This lever opens and closes both poles of a 230 V breaker and must insulate them from each other. It swings up to 22°. Origin: its fulcrum on the mid-plane, x forward, y up, z left as seen from the front, with the contact arms' roots level.

- Case bearings: 2.1 mm bores, from z ±6.45 to ±8.1. The case's side walls stand at z ±7.8.
- Two contact arms, 1.2 mm thick with 4.3 mm bores, turn about the fulcrum at z ±3.7. So does the latch, z -0.9 to 3.
- The lever drags the arms open by their upper edges, at (-5.8, 1.5). There it also takes the contact springs, which push rearward for life with about 20 N each at z ±7.1. The latch leaves an opening of 5 x 3.9 mm there.
- The pawl turns on a 2 mm steel pin at (11.4, 0), z -4 to 2. It needs a stop at (13.2, 2.7).
- An opening spring of 2.7 mm bore pushes up at x 6.5, z -3.

Yearly quantity: 500,000.

A steel pivot through the lever would bridge the poles. I therefore mould the 2 mm trunnions in one piece with it, in flame-retardant PA6 with 30% glass for stiffness.

Hubs of 4.2 mm carry the arms and the latch, and end 0.15 mm short of the case bearings. A 2 mm web at z -3 to -1 separates the right-hand arm from the latch and pawl.

One cross bar of 3.2 mm diameter drags both arms and takes both springs. On the left it stands out 8.1 mm from the web to the spring, so the root carries 20 x 8.1 = 162 N·mm. A round bar would see about 50 MPa for life, and would creep. Where it passes the latch I make it oval, 4.4 x 3.2 mm, which brings this down to about 24 MPa at the root and 27 MPa where the oval ends.

The pawl pin's bore is blind. Its 0.8 mm end wall covers the steel on the right. A 1.4 mm peg stops the pawl, and a small square spigot keeps the opening spring in place.

The model, in FreeCAD:

```python
"""Contact lever. Carries both arms, the pawl and the latch; its cross bar drags the arms open."""

import math
import FreeCAD as App
import Part
from FreeCAD import Vector

LINE, NEUTRAL = 1, -1
DRAFT = 0.5
PLAY = 0.15
HALF = 8.9
SIDE = 1.1
INSIDE = HALF - SIDE
PIN_D = 2
HUB_D = 4.2
HUB = 6.3
WEB = (-3, -1)
LEAF = (-0.9, 1.3)
CROSSBAR, CROSSBAR_R, BUTTRESS, KNUCKLE, KNUCKLE_R = (-5.8, 3.1), 1.6, 1.2, (6.5, 2), 2
PAWL_AT = 11.4
PAWL_EYE = (-1, 3.2)
PAWL_PIN, PAWL_W = (-4, 2), 3.1
RESET = 8
EYE_R = 3.7
PEG_R = 0.7
Z = Vector(0, 0, 1)


def bearing(point):
    return math.degrees(math.atan2(point[1], point[0])) % 360


PAWL_ON_LEVER = App.Placement(Vector(PAWL_AT, 0, 0), App.Rotation(Z, -RESET))
PAWL_STOP = PAWL_ON_LEVER.multVec(
    App.Rotation(Z, bearing(PAWL_EYE)).multVec(Vector(2.4, -PAWL_W / 2 - PEG_R, 0)))


def rounded(z0, z1, *corners):
    """A polygonal plate from z0 to z1, counter-clockwise; a third number rounds its corner."""
    points = [Vector(c[0], c[1], z0) for c in corners]
    plate = Part.Face(Part.makePolygon(points + points[:1])).extrude(Vector(0, 0, z1 - z0))
    for x, y, *radius in corners:
        if radius:
            middle = Vector(x, y, (z0 + z1) / 2)
            plate = plate.makeFillet(
                radius[0], [e for e in plate.Edges if e.CenterOfMass.distanceToPoint(middle) < 1e-4])
    return plate


def post(radius, centre, z0, z1, taper=0):
    """A round post from z0 to z1; with a taper it narrows toward z1."""
    height = abs(z1 - z0)
    base = Vector(centre[0], centre[1], z0)
    direction = Vector(0, 0, 1 if z1 > z0 else -1)
    if taper:
        end = radius - height * math.tan(math.radians(taper))
        return Part.makeCone(radius, end, height, base, direction)
    return Part.makeCylinder(radius, height, base, direction)


def buttress(z0, z1):
    """The cross bar is oval where it passes the latch, against the steady push of the line contact spring."""
    x, y = CROSSBAR
    end = CROSSBAR_R - (z1 - z0) * math.tan(math.radians(DRAFT))
    left, right = Vector(x, y, z0), Vector(x + BUTTRESS, y, z0)
    middle = Part.Face(Part.makePolygon([
        Vector(x, y - CROSSBAR_R, z0),
        Vector(x, y + CROSSBAR_R, z0),
        Vector(x, y + end, z1),
        Vector(x, y - end, z1),
        Vector(x, y - CROSSBAR_R, z0),
    ])).extrude(Vector(BUTTRESS, 0, 0))
    ends = [
        Part.makeCone(CROSSBAR_R, end, z1 - z0, left, Z, 180).rotated(left, Z, 90),
        Part.makeCone(CROSSBAR_R, end, z1 - z0, right, Z, 180).rotated(right, Z, -90),
    ]
    return middle.multiFuse(ends).removeSplitter()


web = rounded(*WEB, (0, 0.6), (13.9, 0.6), (14, 3.5, 0.6), (9, 4.9), (-8.6, 4.9, 1.5), (-8.6, -3, 1.5), (0, -3))
web = web.fuse(post(EYE_R, (0, 0), *WEB)).removeSplitter()

parts = []
for z, side in zip(WEB, (NEUTRAL, LINE)):
    parts.append(post(HUB_D / 2, (0, 0), z, side * HUB, DRAFT))
    parts.append(post(CROSSBAR_R, CROSSBAR, z, side * (INSIDE - PLAY), DRAFT))
    parts.append(post(PIN_D / 2, (0, 0), z, side * INSIDE))  # trunnions: a steel pin would bridge the poles
parts.append(buttress(WEB[1], -WEB[0]))
for z in (WEB[1], -4.8):
    parts.append(post(KNUCKLE_R, KNUCKLE, WEB[0], z, DRAFT))
    parts.append(post(2.2, (PAWL_AT, 0), WEB[0], z, DRAFT))
parts.append(post(PEG_R, PAWL_STOP, WEB[1], LEAF[1]))
# spigot in the opening spring
spigot = Part.makeBox(1.4, KNUCKLE_R + 1, 1.4, Vector(-0.7, -KNUCKLE_R - 1, -0.7))
parts.append(spigot.rotated(Vector(0, 0, 0), Z, -2).translated(Vector(*KNUCKLE, WEB[0])))

lever = web.multiFuse(parts).removeSplitter()
result = lever.cut(post(PIN_D / 2, (PAWL_AT, 0), *PAWL_PIN))
Part.show(result)
```
